A pool robot needs a skin over its front half that stands sun, chlorine and knocks against pool walls. With the origin on the floor under the robot's middle (x left, y aft, z up, mm), it ends at the rear shell along a seam that leans from y 60 at the top to y 68 at the chassis' rim (z 80), under a deck at z = 218 + y/8, where screws at (±110, 67) pass through both shells into the well; below, it is screwed to the hood at (±22, -210, 112), and two 8-wide hood lugs reach in at x ±70. Ultrasonic sensors with 18 mm bodies look forward from (0, -184, 170) and right from (-107, -128, 170), a 70 x 34 label sits on the nose, a lid fills the deck's opening, and the basket handle hooks under the opening's edge at x ±103, y 0, with 60 N on the pair if the robot tips over; build 20,000 a year.

ASA keeps its colour and toughness in the sun, and a large curved skin at this volume is injection moulded. The wall is 3 mm, with 1.5 mm radii inside the upper corners. The core leaves from below, and one slide for each sensor forms its seat.

Each sensor gets a flat boss with an 18.3 mm hole, because its nut cannot seat on a curved skin. Two tongues, 2.5 mm thick, run 12 mm past the seam under the rear shell. One pair of screws then clamps both shells and keeps the seam level. At the nose, two bosses take thread-forming screws from below, out of sight.

The notches for the hood's lugs are 14 mm wide, which leaves almost 3 mm on each side. The catches for the handle are 2.8 mm thick and 10 mm long, so 30 N on each is about 1 MPa in shear. Bending counts for more: the hook pulls 4.2 mm from the opening's edge, and 30 x 4.2 / (10 x 2.8² / 6) is about 10 MPa at the root, where ASA yields at 40 or more. A shallow recess protects the label's edge.

The part in CadQuery (millimetres):

```python
"""Front shell."""

import math
import cadquery as cq

WALL = 3
DRAFT = 1.0
LOW_DRAFT = 0.6
CORNER = 1.5
SIDES = (1, -1)
PILOT, CLEAR, BOSS = 2.8, 3.8, 7.6  # for 3.5 thread-forming screws
DECK_Z = 218
DECK_SLOPE = 0.125
SILL_Z = 80
SKIN = [
    (70, 0, [(0, -264), (41, -263), (80, -254), (110, -230), (127, -192), (135, -152), (152, -116), (154, -66), (152, 2), (151, 62), (146, 128), (138, 188), (109, 214), (55, 219), (0, 220)]),
    (95, 0, [(0, -242), (38, -241), (75, -232), (104, -209), (122, -174), (131, -138), (149, -101), (152, -56), (150, 6), (148, 62), (144, 126), (137, 186), (108, 212), (54, 217), (0, 218)]),
    (125, 0, [(0, -217), (35, -215), (69, -206), (97, -184), (116, -151), (127, -117), (139, -80), (144, -40), (144, 14), (142, 62), (140, 122), (134, 180), (105, 205), (52, 210), (0, 211)]),
    (160, 0.25, [(0, -191), (32, -189), (63, -180), (90, -159), (109, -128), (121, -96), (129, -62), (133, -25), (134, 20), (133, 62), (133, 112), (126, 160), (96, 181), (48, 186), (0, 187)]),
    (190, 0.6, [(0, -171), (29, -169), (58, -159), (84, -139), (104, -110), (116, -79), (122, -48), (125, -14), (125, 24), (125, 62), (125, 104), (117, 139), (87, 152), (43, 156), (0, 157)]),
    (DECK_Z, 1, [(0, -153), (26, -150), (52, -140), (78, -121), (98, -94), (110, -64), (115, -35), (117, -5), (117, 28), (117, 62), (117, 100), (108, 130), (80, 143), (40, 148), (0, 149)]),
]
SEAM_Y = 60
SEAM_LEAN = 3
HEM = [(-290, 98.5), (-240, 98), (-205, 88), (-178, 86), (-152, 90), (-142, 89), (-133, SILL_Z), (300, SILL_Z)]  # lower edge of the shells
SENSOR_Z, SENSOR_D, SENSOR_RING = 170, 18, 30
SENSORS = [
    cq.Plane((0, -184, SENSOR_Z), (1, 0, 0), (0, -1, 0.015)),
    cq.Plane((-107, -128, SENSOR_Z), (0, -1, 0), (-1, 0, 0.015)),
]
LABEL_W = 70
LABEL_H = 34
NOSE_LEAN = 41
LABEL = cq.Plane((0, -220, 118), (1, 0, 0), (0, -math.cos(math.radians(NOSE_LEAN)), math.sin(math.radians(NOSE_LEAN))))
LUG_X, LUG_W = 70, 8
NOSE_SCREWS, NOSE_SEAT = [(s * 22, -210) for s in SIDES], 112
DECK_SCREWS = [(s * 110, y) for y in (67, 85) for s in SIDES]
TONGUE_X, TONGUE_Y, TONGUE_SINK = (105.5, 113.8), (50, 72), 5.5
LID = [(0, -149), (43, -139), (76, -116), (99, -82), (109, -45), (111, -5), (110, 30), (102, 65), (83, 98), (47, 127), (0, 138)]
HOOK_X = 101.8
LEDGE = 3.5


def tan(degrees):
    return math.tan(math.radians(degrees))


def deck(y, over=0):
    return DECK_Z + DECK_SLOPE * y + over


def both(half):
    """A whole outline from its left half."""
    return [*half, *((-x, y) for x, y in half[::-1] if x)]


def outline(corners, inset=0, z=0):
    """A closed line through corners (x, y, radius), counter-clockwise, moved in by inset."""
    spots, ends = [cq.Vector(x, y, z) for x, y, _ in corners], []
    for k, spot in enumerate(spots):
        a = (spot - spots[k - 1]).normalized()
        b = (spots[(k + 1) % len(spots)] - spot).normalized()
        turn = a.getAngle(b)
        way = cq.Vector(0, 0, 1).cross(a + b).normalized()
        spot = spot + way * (inset / math.cos(turn / 2))
        r = corners[k][2] - inset if corners[k][2] else 0
        run = r * math.tan(turn / 2)
        ends.append((spot - a * run, spot + way * (r / math.cos(turn / 2) - r), spot + b * run, r))
    edges = []
    for k, (a, mid, b, r) in enumerate(ends):
        if r:
            edges.append(cq.Edge.makeThreePointArc(a, mid, b))
        edges.append(cq.Edge.makeLine(b, ends[(k + 1) % len(ends)][0]))
    return cq.Wire.assembleEdges(edges)


def oblong(length, width, r=0, x=0, y=0):
    return [(x + a * length / 2, y + b * width / 2, r) for a, b in ((1, -1), (1, 1), (-1, 1), (-1, -1))]


def prism(corners, start, end, draft=DRAFT, inset=0):
    """The outline at height start, narrowing by draft on its way to end."""
    lean = (end - start) * tan(draft)
    return cq.Solid.makeLoft([outline(corners, inset, start), outline(corners, inset + lean, end)], True)


def across(corners, start=-400, end=400):
    """An outline in (y, z), run along x."""
    return cq.Workplane("YZ").workplane(offset=start).polyline(corners).close().extrude(end - start)


def below(line):
    """All that lies under a line in (y, z)."""
    return across([(line[0][0], -60), (line[-1][0], -60), *line[::-1]])


def under_deck(over=0):
    return below([(y, deck(y, over)) for y in (-400, 400)])


def posts(spots, d, start, end, draft):
    """One along z at each spot, d across at start."""
    post = cq.Solid.makeCone(d / 2, d / 2 - (end - start) * tan(draft), end - start)
    return cq.Workplane(obj=cq.Compound.makeCompound([post.moved(cq.Location((x, y, start))) for x, y in spots]))


def new_edges(body, *parts):
    """The edges of a body that lie on no edge of the parts it was made from."""
    old = cq.Compound.makeCompound([e for part in parts for e in part.edges().vals()])

    def is_new(edge):
        spots = [edge.positionAt(t).toTuple() for t in (0.3, 0.6)]
        return any(cq.Vertex.makeVertex(*spot).distance(old) > 0.01 for spot in spots)

    return [e for e in body.edges().vals() if is_new(e)]


def loop(spots):
    """A smooth closed line, as its left and its right half."""
    n = len(spots)
    line = cq.Edge.makeSpline(spots, periodic=True, parameters=list(range(n + 1)))
    return cq.Wire.assembleEdges([line.trim(0, n / 2), line.trim(n / 2, n)])


def inward(spots, k):
    way = spots[(k + 1) % len(spots)] - spots[k - 1]
    return cq.Vector(-way.y, way.x, 0).normalized()


def skin(inset=0):
    """The body's outer shape, or what lies inset within it."""
    rows = [[cq.Vector(x, y, z + share * DECK_SLOPE * y) for x, y in both(half)] for z, share, half in SKIN]
    wires = []
    for i, row in enumerate(rows):
        spots = []
        for k, spot in enumerate(row):
            rise = rows[min(i + 1, len(rows) - 1)][k] - rows[max(i - 1, 0)][k]
            way = inward(row, k)
            way = cq.Vector(way.x, way.y, SKIN[i][1] * DECK_SLOPE * way.y)
            normal = rise.cross(row[(k + 1) % len(row)] - row[k - 1]).normalized()
            spots.append(spot + way * (inset / abs(way.dot(normal))))
        wires.append(loop(spots))
    body = cq.Workplane(obj=cq.Solid.makeLoft(wires))
    return body.intersect(under_deck(-inset)) if inset else body


def lid_line(inset=0, over=0):
    """The lid's outline, inset, on the deck."""
    spots = [cq.Vector(x, y, 0) for x, y in both(LID)]
    spots = [p + inward(spots, k) * inset for k, p in enumerate(spots)]
    return loop([cq.Vector(p.x, p.y, deck(p.y, over)) for p in spots])


def opening():
    return cq.Solid.makeLoft([lid_line(LEDGE, -8), lid_line(LEDGE, 2)], True)


def ahead(gap=0):
    """All that lies in front of the seam between the shells."""
    seam = [(SEAM_Y + gap + (deck(SEAM_Y) - z) * tan(SEAM_LEAN), z) for z in (-50, 350)]
    return across([(-400, -50), *seam, (-400, 350)])


def label_recess(inset=0):
    recess = prism(oblong(LABEL_W + 1, LABEL_H + 1, 6), -inset, 6, -50, -inset * 0.4)
    return recess.moved(cq.Location(LABEL))


def front_form(inset=0):
    form = skin(inset).intersect(ahead(inset))
    for face in SENSORS:  # each sensor looks out of a level boss, over a scoop
        place = cq.Location(face)
        r = SENSOR_RING / 2 - inset
        sections = [
            outline([(w + 2, -45, 0), (w, w, 0.95 * w), (-w, w, 0.95 * w), (-w - 2, -45, 0)], 0, z)
            for w, z in ((r + 5, -36), (r, -inset))
        ]
        boss = (
            cq.Workplane(obj=cq.Solid.makeLoft(sections, True))
            .faces(">Z")
            .edges()
            .filter(lambda e: e.Center().y > -44)
            .fillet(4 - inset)
        )
        boss = cq.Workplane(obj=boss.val().moved(place))
        before, form = form, form.union(boss)
        if not inset:
            form = form.newObject(new_edges(form, before, boss)).fillet(10)

        d = SENSOR_RING + 1 + 2 * inset
        scoop = cq.Solid.makeCone(d / 2, d / 2 + 50 * tan(12), 50, cq.Vector(0, 0, -inset))
        scoop = cq.Workplane(obj=scoop.moved(place))
        before, form = form, form.cut(scoop)
        if not inset:
            rim = [e for e in new_edges(form, before, scoop) if face.toLocalCoords(e.positionAt(0.5)).z > 0.5]
            form = form.newObject(rim).fillet(2)
    return form.cut(label_recess(inset))


room = (
    front_form(WALL)
    .edges()
    .filter(lambda e: e.Center().z > deck(e.Center().y, -WALL - 0.1) and e.Center().y < SEAM_Y - 1)
    .fillet(CORNER)
)
shell = front_form().cut(room).cut(below(HEM)).cut(opening())

root, tip = TONGUE_Y
catch = [(y, deck(y, h)) for y, h in ((-8, -WALL), (2, -WALL), (2, -0.2), (-8, -0.2))]
tongue = [
    (y, deck(y, h))
    for y, h in ((root, -TONGUE_SINK), (tip, -TONGUE_SINK), (tip, -WALL), (SEAM_Y, -WALL), (SEAM_Y, -1), (root, -1))
]
for s in SIDES:
    shell = shell.cut(prism(oblong(LUG_W + 6, 60, 4, s * LUG_X, -247), 90, 130, -DRAFT))  # the hood's lugs reach in here
for s in SIDES:
    shell = shell.union(across(catch, s * (HOOK_X - 0.6), s * 110))  # for the basket handle's hooks
    shell = shell.union(across(tongue, *(s * x for x in TONGUE_X)))  # under the rear shell

nose_posts = posts(NOSE_SCREWS, BOSS, NOSE_SEAT, 140, -DRAFT).cut(label_recess(WALL / 2)).intersect(skin(WALL / 2))
shell = shell.union(nose_posts)

# Deep holes for thread-forming screws, drafted from their mouths
shell = shell.cut(posts(NOSE_SCREWS, PILOT + 0.1, NOSE_SEAT, NOSE_SEAT + 12, LOW_DRAFT))
shell = shell.cut(cq.Workplane("XY", origin=(0, 0, 210)).pushPoints(DECK_SCREWS[:2]).circle(CLEAR / 2).extrude(30))
for face in SENSORS:
    eye = cq.Solid.makeCylinder((SENSOR_D + 0.3) / 2, 6, cq.Vector(0, 0, -WALL - 0.5))
    shell = shell.cut(eye.moved(cq.Location(face)))

result = shell
```
